Purpose: hold the two bearings and the seal of a lunar rover's leg axle in the side wall. All positions in mm along the axle, outward from the wall's face.

- Bearings 608, 22 outside, at -24 to -17 and -9.5 to -2.5. With 100 N on the leg they load the housing with 272 and 372 N.
- A spring pack between them pushes the inner bearing inward with 120 N from a seat at -13. The same force draws the outer bearing inward; it must stop at -9.5.
- Lip seal, 18 outside, 3 wide, from -1 to 2.
- Motor mount behind: 25 bore, face at -3, 44 across. Four M3 countersunk screws, evenly spaced on a 34 circle, and a 3 mm dowel at radius 17, midway between two of them, pass through both.
- Rotating cap outside: a 21.4 step down to 2.5, a 25 flange from 4.
- Thermal blanket on the wall, with a 27 hole.

Make sixteen a year, for dust and vacuum.

Bearings, seal and spigot share one axis, so the housing is turned from 7075-T6, with spigot, bearing bore, shoulder and grooves in one chucking.

The 22 mm bore is open at the inner end, and the bearings and springs enter from there. Two circlip grooves, 23 mm across and 1.1 wide, leave a 1.5 mm land between them. One clip stops the outer bearing, the other seats the spring pack, and both press on that land from opposite sides. The shoulder beyond the outer bearing stands 0.05 mm clear, which gives the clip room to snap in.

A 24.97 mm spigot fits the mount's 25 mm bore. The wall over the grooves is only 0.99 mm, but the mount surrounds it closely.

The flange is 3 mm thick and ends flush with the wall, with the screws sunk. The 25 mm nose passes the blanket's hole, holds the seal, and ends at 3.5 in a 22 mm counterbore that forms a labyrinth with the cap.

The model, in FreeCAD:

```python
"""Bearing housing."""

import math
import FreeCAD as App
import Part
from FreeCAD import Vector

DOWEL_FREE = 3.2
FLANGE_D = 44
FLANGE_PCD = 34
HOUSING_T = 3
FLANGE_HOLES = [(FLANGE_PCD / 2 * math.cos(math.radians(a)), FLANGE_PCD / 2 * math.sin(math.radians(a))) for a in range(45, 360, 90)]
FLANGE_PIN = (0, -FLANGE_PCD / 2)
MOUNT_BORE = 25
NOSE_D = 25
NOSE_L = 3.5
MAZE_D = 22
MAZE_L = 1.5
BEARING_OD = 22
BEARING_W = 7
BEARING_Z, SHOULDER_D, SHOULDER_RELIEF = (-24, -9.5), 19.4, 0.5
HOUSING_END = -26.5
SEAL_D = 18
SEAL_W = 3
SEAL_STOP = 16
CLIP_GROOVE, CLIP_T, CLIP_SLOT, CLIP_LAND, CLIP_ROOM = 23, 1, 1.1, 1.5, 0.05  # both circlips bear on the land between their grooves; the room lets the outer bearing's snap in
CLIP_Z = (BEARING_Z[1] - CLIP_T, BEARING_Z[1] - 2 * CLIP_T - CLIP_LAND)
GROOVE_Z = (CLIP_Z[0], CLIP_Z[0] - CLIP_LAND - CLIP_SLOT)
CLEAR = {2: 2.4, 3: 3.4, 4: 4.5}
SINK_D = 6.72
BREAK = 0.3  # lead-in chamfers


def bore(shape, places, d, depth, lead=0):
    for place in places:
        top = Vector(*place)
        shape = shape.cut(Part.makeCylinder(d / 2, depth, top - Vector(0, 0, depth)))
        if lead:
            shape = shape.cut(Part.makeCone(d / 2, d / 2 + lead, lead, top - Vector(0, 0, lead)))
    return shape


def sunk(shape, places, depth):
    return bore(shape, places, CLEAR[3], depth, (SINK_D - CLEAR[3]) / 2)


def chamfered(profile):
    """(diameter, z) corners of a turned outline; a third number is the chamfer on that corner."""
    points = []
    for k, (d, z, *size) in enumerate(profile):
        here = Vector(d / 2, 0, z)
        neighbours = [Vector(profile[n][0] / 2, 0, profile[n][1]) for n in (k - 1, (k + 1) % len(profile))]
        points += [here + (n - here).normalize() * size[0] for n in neighbours] if size else [here]
    return points


def section(profile):
    points = chamfered(profile)
    return Part.Face(Part.makePolygon(points + points[:1]))


SEAL_Z = NOSE_L - MAZE_L - SEAL_W
SHOULDER_Z = BEARING_Z[1] + BEARING_W + CLIP_ROOM
HOUSING_OUT = [(MOUNT_BORE - 0.03, HOUSING_END, BREAK), (MOUNT_BORE - 0.03, -HOUSING_T), (FLANGE_D, -HOUSING_T, BREAK), (FLANGE_D, 0, BREAK), (NOSE_D, 0), (NOSE_D, NOSE_L, BREAK)]
HOUSING_IN = [(BEARING_OD, HOUSING_END, BREAK), (BEARING_OD, SHOULDER_Z), (SHOULDER_D, SHOULDER_Z), (SHOULDER_D, SHOULDER_Z + SHOULDER_RELIEF), (SEAL_STOP, SHOULDER_Z + SHOULDER_RELIEF),
              (SEAL_STOP, SEAL_Z), (SEAL_D, SEAL_Z), (SEAL_D, SEAL_Z + SEAL_W, BREAK), (MAZE_D, SEAL_Z + SEAL_W), (MAZE_D, NOSE_L)]

housing = section(HOUSING_OUT + HOUSING_IN[::-1]).revolve(Vector(0, 0, 0), Vector(0, 0, 1), 360)
housing = bore(housing, [(0, 0, z + CLIP_SLOT) for z in GROOVE_Z], CLIP_GROOVE, CLIP_SLOT)
housing = sunk(housing, FLANGE_HOLES, HOUSING_T)
housing = bore(housing, [FLANGE_PIN], DOWEL_FREE, HOUSING_T)

result = housing
Part.show(result)
```
